- Keeps a gear wheel at its distance from the taper roller bearings on a hollow, slowly turning shaft.
- Datum: the rear face of the bearing's inner ring. The gear wheel's front face lies 55 behind it.
- The shaft is 124.92 in diameter here. The inner ring's flat face runs from 132 to 145.
- A fixed plate with a bore of 166 surrounds the spacer and must not be touched.
- A large nut behind the gear clamps the whole stack. A hydraulic cylinder on that nut pushes the same way with up to 940 kN; assume that all of it passes through the spacer.
- It runs in gear grease inside a closed case.
- Six a year are needed.

This ring is a strut, and 940 kN sizes it. With 125.2 inside and 152 outside its section is 5,835 mm², so it carries 161 MPa. The tightest place is the contact with the bearing ring, from 132 to 145: 940 kN / 2,830 mm² = 332 MPa. That is only just below the yield of S355, so this contact is the part's weak spot.

The outside of 152 covers the whole of the bearing ring's face and still clears the fixed plate by 7 all round. The bore slides over the shaft with 0.28 of play.

It is turned from hollow bar, parted off and faced to 55. The faces must be parallel, or clamping would bend the shaft. Chamfers of 1 clear the corners.

The model, in CadQuery:

```python
"""Gear spacer."""

import cadquery as cq

PEEL_BACK = -620
BACK_T = 40
CONE_SHOULDER = 152
CASE_S = PEEL_BACK - BACK_T
GEAR_BORE = 125
GEAR_S = -715

inner = GEAR_BORE + 0.2
outer = CONE_SHOULDER
length = CASE_S - GEAR_S
edge = 1

result = (
    cq.Workplane("XY")
    .circle(outer / 2)
    .circle(inner / 2)
    .extrude(length)
    .faces("<Z or >Z")
    .edges()
    .chamfer(edge)
)
```
